At a robot's elbow, a servo motor drives a reducer inside the forearm's hub. This part joins the motor to the hub. Datum: the hub's outer face.

- Hub: 176 mm across, with a 122 mm bore and eight M6 threads, 16 mm deep, on a 158 mm circle, the first at 22.5°.
- Motor: 130 mm square flange, 14 mm thick, its face 19 mm from the datum so that the input gear reaches the planets. Spigot 110 x 6 mm, with an O-ring of its own, 107 x 2 mm, at the middle of its length. Four M8 x 30 screws on a 145 mm circle, at the corners.
- The input gear passes through the middle.
- Motor mass 8.5 kg, peak torque 14 N m.
- The room behind it holds grease; outside it is hosed down.
- The part rides on the arm, so low mass helps.
- 300 a year.

Nearly every surface is round and must run true to the motor, so the part is turned from hollow 6061-T6 bar. Only the square and the holes are milled. The loads are small: 14 N m puts 14 / (4 x 0.0725) = 48 N on each motor screw.

One 110 mm bore runs right through. It centres the motor, gives the motor's O-ring its sealing face and lets the gear pass. As drawn, its mouth misses what that ring needs: the 0.5 mm chamfer at 45° opens to 111 mm, no wider than the ring's 107 + 2 x 2 = 111 mm, and can nick it as the motor goes in. The chamfer on the motor's side must become a 20° cone, 2 mm long. It opens to 110 + 2 x 2 x tan 20° = 111.5 mm and ends before the ring's seat, 3 mm deep. A 121.9 mm spigot, 6 mm long, centres the part in the hub, and its O-ring groove keeps grease in and water out.

On the hub's side it is a 176 mm disc, 12 mm thick. The outer 7 mm is cut to a 132 mm square that matches the motor. This frees the rim for the eight M6 screws, whose heads sink flush into the disc outside the motor's flange. The M8 threads use the full 19 mm, so the motor screws engage over 16 mm, two diameters.

The model, in FreeCAD:

```python
"""Motor adapter."""

import math

import FreeCAD as App
import Part
from FreeCAD import Vector

LEAD = 0.5  # lead-in chamfer
SLIP = 0.1
CLEARANCE = {3: 3.4, 4: 4.5, 5: 5.5, 6: 6.6, 8: 9, 10: 11, 12: 13.5, 16: 18}
COUNTERBORE = {4: 8, 5: 10, 6: 11, 8: 15, 10: 18, 12: 20, 16: 34}
GROOVE_DEEP, GROOVE_WIDE = 1.5, 2.8
SERVO_SPIGOT = 110  # diameter
SERVO_THREAD, SERVO_CIRCLE = 8, 145
HUB_RADIUS = 88
ADAPTER_DISC, ADAPTER_THICK, ADAPTER_SPIGOT = 12, 19, 6
ADAPTER_SQUARE, ADAPTER_CIRCLE = 132, 158
ADAPTER_THREAD = 6


def polar(radius, angle):
    return radius * math.cos(math.radians(angle)), radius * math.sin(math.radians(angle))


def circle(diameter, count, start=0):
    return tuple(polar(diameter / 2, start + 360 * k / count) for k in range(count))


def rim(points):
    """A half section with its corners chamfered by their third number."""
    out = []
    for before, corner, after in zip([points[-1], *points], points, [*points[1:], points[0]]):
        at = Vector(corner[0], 0, corner[1])
        if len(corner) > 2:
            for other in (before, after):
                along = Vector(other[0], 0, other[1]) - at
                along.normalize()
                out.append(at + along * corner[2])
        else:
            out.append(at)
    return out


def turned(points):
    """A half section, revolved about Z."""
    face = Part.Face(Part.makePolygon([*points, points[0]]))
    return face.revolve(Vector(0, 0, 0), Vector(0, 0, 1), 360)


def drill(spots, diameter, z0, z1):
    return [Part.makeCylinder(diameter / 2, z1 - z0, Vector(x, y, z0)) for x, y in spots]


PILOT = 122
ADAPTER_PILOT = (PILOT - SLIP) / 2
ADAPTER_GROOVE = (PILOT / 2 - GROOVE_DEEP, 1.2, 1.2 + GROOVE_WIDE)  # radius, from, to
ADAPTER_SECTION = rim([
    (SERVO_SPIGOT / 2, -ADAPTER_THICK, LEAD),
    (HUB_RADIUS, -ADAPTER_THICK),
    (HUB_RADIUS, 0, 1),
    (ADAPTER_PILOT, 0),
    (ADAPTER_PILOT, ADAPTER_GROOVE[1]),
    (ADAPTER_GROOVE[0], ADAPTER_GROOVE[1]),
    (ADAPTER_GROOVE[0], ADAPTER_GROOVE[2]),
    (ADAPTER_PILOT, ADAPTER_GROOVE[2]),
    (ADAPTER_PILOT, ADAPTER_SPIGOT, LEAD),
    (SERVO_SPIGOT / 2, ADAPTER_SPIGOT, LEAD),
])

part = turned(ADAPTER_SECTION)

# Four flats leave a square under the disc
side = 2 * HUB_RADIUS + 20
bottom = -ADAPTER_THICK - 1
around = Part.makeBox(side, side, -ADAPTER_DISC - bottom, Vector(-side / 2, -side / 2, bottom))
square = Part.makeBox(ADAPTER_SQUARE, ADAPTER_SQUARE, ADAPTER_THICK + 2,
                      Vector(-ADAPTER_SQUARE / 2, -ADAPTER_SQUARE / 2, bottom - 1))
part = part.cut(around.cut(square))

# Counterbored holes for the bolts to the forearm
bolt_spots = circle(ADAPTER_CIRCLE, 8, 22.5)
ADAPTER_BOLTS = drill(bolt_spots, CLEARANCE[ADAPTER_THREAD], -ADAPTER_DISC, 1)
ADAPTER_BOLTS += drill(bolt_spots, COUNTERBORE[ADAPTER_THREAD], -ADAPTER_DISC - 1, -ADAPTER_DISC + 6)

# Threads for the motor, right through
ADAPTER_THREADS = drill(circle(SERVO_CIRCLE, 4, 45), SERVO_THREAD, -ADAPTER_THICK - 1, 2.5)

result = part.cut(ADAPTER_BOLTS + ADAPTER_THREADS)
Part.show(result)
```
